Between a robot's tool adapter and the square box of its milling spindle sits one joining piece.

- Adapter, above: a round neck, 132 mm across, with a flat end, a 70 mm spigot 5 mm long, and six M10 threads on a 106 mm circle.
- Box, below: 200 mm square with 10 mm corners. Its top has a square recess, 184 mm wide with 11 mm corners, and 9.8 mm deep. Four M8 × 25 screws come up through the recess's 10 mm floor on a 162 mm square. A 128 mm hole in that floor is free for screw heads.
- The box must come off downward while this piece stays on the adapter.
- Spindle, box and cutter weigh 70 kg and are held at any angle. The cutter pushes sideways with up to 550 N, 735 mm below the recess's floor.
- At most 40 mm from adapter face to recess floor.
- Coolant must not get through the screw holes.
- Quantity: 150 a year.

The piece turns a round joint into a square one and must locate in both. It is milled from 6061-T6 plate on both sides, 34 mm thick in all.

On top, a 132 mm collar continues the adapter's neck and runs into the plate with a 10 mm fillet. A 70 mm bore takes the spigot. Six 11 mm holes let the M10 screws in from below, with their heads in the box's free hole.

Underneath, a 183.9 mm square, 10 mm high, enters the recess with 0.1 mm of play and keeps the box from turning. It is 0.2 mm higher than the recess is deep, so it bears on the floor and not on the rim.

The M8 threads are blind, 18 mm deep, so no coolant gets through them from above. But the rim stays 0.2 mm open, which lets coolant down to the screw holes in the recess's floor, and the six 11 mm holes go right through to the adapter's end. Both joint faces therefore need flange sealant when the piece and the box are fitted. The cutter's push gives 550 × 0.735 = 404 N m. With the whole weight taken at the cutter, 505 N m more, two screws 162 mm from the other pair take 2.8 kN each, which is little for an M8.

The part in build123d (millimetres):

```python
"""Top plate. z = 0 is the face of the robot's flange: the adapter's flat end lies at -43, the recess's floor at -77."""

import math
from collections import namedtuple
from build123d import *

UP = (0, 0, 1)
DOWN = (0, 0, -1)
LEFT = (0, 1, 0)
FRONT = (1, 0, 0)
CUT = Mode.SUBTRACT
PITCH = {3: 0.5, 4: 0.7, 5: 0.8, 6: 1, 8: 1.25, 10: 1.5, 12: 1.75, 16: 2, 20: 2.5, 24: 3}
CLEARANCE = {3: 3.4, 4: 4.5, 5: 5.5, 6: 6.6, 8: 9, 10: 11, 12: 13.5, 16: 17.5, 20: 22}
HEAD = {3: 5.5, 4: 7, 5: 8.5, 6: 10, 8: 13, 10: 16, 12: 18, 16: 24, 20: 30}
STOCK = 3
LEAD_IN = 0.5
EASY_PLAY = 0.14
PLAY = 0.04
ROOM = EASY_PLAY - PLAY  # the square underneath is so much smaller than the box's recess
RAMP = (1.1, 3)  # the 20 degree lead-in for an O-ring, wide and deep, to ISO 3601-2


def facing(origin, axis=UP, x=None):
    """The plane at origin that looks along axis."""
    axis = Vector(axis).normalized()
    x = Vector(x or (LEFT if abs(axis.X) > 0.7 else FRONT))
    return Plane(origin, x - axis * x.dot(axis), axis)


def polar(radius, angle):
    return radius * math.cos(math.radians(angle)), radius * math.sin(math.radians(angle))


def circle_of(d, count, start=0):
    return [polar(d / 2, start + 360 * k / count) for k in range(count)]


def corners_of(width, height, x=0, y=0):
    return [(x + i * width / 2, y + j * height / 2) for i, j in ((1, 1), (-1, 1), (-1, -1), (1, -1))]


CENTRE = [(0, 0)]
Seat = namedtuple("Seat", "plane d height inner fit ramp", defaults=(STOCK, 0, False, False))
Groove = namedtuple("Groove", "plane bore")
Flat = namedtuple("Flat", "plane width height")
Holes = namedtuple("Holes", "plane points d depth kind fine", defaults=("through", 0))
BLIND_KINDS = ("blind", "dowel", "tapped", "notch")


class Bolts(namedtuple("Bolts", "plane points m length grip")):
    """Socket screws whose heads bear on the plane and clamp a thickness of grip."""

    def clear(self):
        return Holes(self.plane, self.points, CLEARANCE[self.m], self.grip)

    def sunk(self, depth):
        return Holes(self.plane.offset(depth), self.points, math.ceil(HEAD[self.m] * 1.07), depth, "flat")

    def tapped(self, through=0):
        depth = through or math.ceil(self.length - self.grip + 2 * PITCH[self.m])
        return Holes(self.plane.offset(-self.grip), self.points, self.m, depth, "tapped through" if through else "tapped")


Circlip = namedtuple("Circlip", "kind groove thickness slot rim")
CIRCLIPS = {15: Circlip("DIN 471", 14.3, 1, 1.1, 2.2), 25: Circlip("DIN 471", 23.9, 1.2, 1.3, 3), 30: Circlip("DIN 471", 28.6, 1.5, 1.6, 3.5),
            47: Circlip("DIN 472", 49.5, 1.75, 1.85, -4.4), 55: Circlip("DIN 472", 58, 2, 2.15, -5), 68: Circlip("DIN 472", 71, 2.5, 2.65, -6.1),
            "H15": Circlip("crescent", 13.2, 1, 1.1, 2.4)}
NOTCH_D = 5
ADAPTER_NECK_R = 66
ADAPTER_Z = -43
TOP_PLATE_Z = (-53, -67)
TOP_FILLET = 10
TOP_EDGE = 3
CASE_SIDE = 200
CASE_CORNER = 10
SPIGOT_SIDE = 184
SPIGOT_Z = -77
CASE_ROOF = 10
NECK_BOLTS = Bolts(facing((0, 0, SPIGOT_Z), DOWN), circle_of(106, 6), 10, 50, ADAPTER_Z - SPIGOT_Z)
CASE_BOLTS = Bolts(facing((0, 0, SPIGOT_Z - CASE_ROOF), DOWN), corners_of(162, 162), 8, 25, CASE_ROOF)


def outline(corners):
    """A sketch through corners (x, y) or (x, y, radius)."""
    with BuildSketch() as sketch:
        Polygon(*[corner[:2] for corner in corners], align=None)
        for x, y, *radius in corners:
            if radius:
                fillet(sketch.vertices().sort_by_distance((x, y, 0))[0], radius[0])
    return sketch.sketch


def rounded(width, height, radius, x=0, y=0):
    return [(u, v, radius) for u, v in corners_of(width, height, x, y)]


def prism(corners, z0, z1, plane=Plane.XY, mode=Mode.ADD):
    extrude(plane.offset(z0) * outline(corners), z1 - z0, dir=plane.z_dir, mode=mode)


def turn(profile, plane=Plane.XY, mode=Mode.ADD, start=0, arc=360):
    """A profile of (radius, height), revolved about the plane's normal."""
    section = plane.location * Rot(0, 0, start) * Plane.XZ.location * outline(profile)
    revolve(section, Axis(plane.origin, plane.z_dir), arc, mode=mode)


def band(r0, r1, z0, z1):
    return [(r0, z0), (r1, z0), (r1, z1), (r0, z1)]


def discs(d, z0, z1, plane=Plane.XY, points=CENTRE, mode=Mode.ADD):
    with Locations(*[plane.location * Pos(x, y, (z0 + z1) / 2) for x, y in points]):
        Cylinder(d / 2, abs(z1 - z0), mode=mode)


def pitch_of(holes):
    return holes.fine or PITCH[holes.d]


def drill_depth(holes):
    """How deep a blind hole is drilled, to the shoulder of the point."""
    return holes.depth + (2.5 * pitch_of(holes) if holes.kind == "tapped" else 1)


def drill_size(holes):
    if holes.kind.startswith("tapped"):
        return round(holes.d - pitch_of(holes) + 0.01, 1)
    return round(holes.d, 1) - (0.15 if holes.kind in ("reamed", "dowel") else 0)


def hole_profile(holes):
    r, core, deep = holes.d / 2, drill_size(holes) / 2, drill_depth(holes)
    if holes.kind not in BLIND_KINDS:
        return band(0, r, -holes.depth, 0)
    point = core * math.tan(math.radians(31 if holes.kind == "blind" or holes.kind == "dowel" and holes.d > 14 else 20))
    wall = [(core, -deep), (core, -holes.depth), (r, -holes.depth)] if holes.kind == "tapped" else [(r, -deep)]
    mouth = [(r, r - NOTCH_D / 2), (NOTCH_D / 2, 0)] if holes.kind == "notch" else [(r, 0)]
    return [(0, -deep - point), *wall, *mouth, (0, 0)]


def cutters(cut):
    """The solids that a seat, groove, flat or set of holes takes away."""
    with BuildPart() as tool:
        if isinstance(cut, Flat):
            prism(corners_of(cut.width + 1, cut.height + 1), 0, 4 * STOCK)
        elif isinstance(cut, Seat):
            r, top, (wide, deep) = cut.d / 2, cut.height, RAMP if cut.ramp else (LEAD_IN, LEAD_IN)
            turn([(0, 0), (r, 0), *([(r, top - deep), (r + wide, top)] if cut.fit else [(r, top)]), (0, top)])
        elif isinstance(cut, Groove):
            discs(CIRCLIPS[cut.bore].groove, 0, CIRCLIPS[cut.bore].slot)
        else:
            turn(hole_profile(cut))
    return [cut.plane.location * Pos(x, y) * tool.part.solid() for x, y in getattr(cut, "points", CENTRE)]


def machine(*cuts):
    if cuts:
        add([solid for cut in cuts for solid in cutters(cut)], mode=CUT)


CASE_OUTLINE = rounded(CASE_SIDE, CASE_SIDE, CASE_CORNER)
SPIGOT_OUTLINE = rounded(SPIGOT_SIDE - ROOM, SPIGOT_SIDE - ROOM, 12)
TOP_PLATE_CUTS = [Seat(Plane.XY.offset(SPIGOT_Z - 1), 70, ADAPTER_Z - SPIGOT_Z + 1, 0, True), NECK_BOLTS.clear(), CASE_BOLTS.tapped()]

with BuildPart() as plate:
    prism(CASE_OUTLINE, TOP_PLATE_Z[1], TOP_PLATE_Z[0])
    fillet(plate.edges().group_by(Axis.Z)[-1], TOP_EDGE)
    prism(SPIGOT_OUTLINE, SPIGOT_Z, TOP_PLATE_Z[1])
    discs(2 * (ADAPTER_NECK_R + TOP_FILLET), TOP_PLATE_Z[0], ADAPTER_Z)
    with Locations((0, 0, ADAPTER_Z)):
        Torus(ADAPTER_NECK_R + TOP_FILLET, TOP_FILLET, mode=CUT)
    machine(*TOP_PLATE_CUTS)

result = plate.part
```
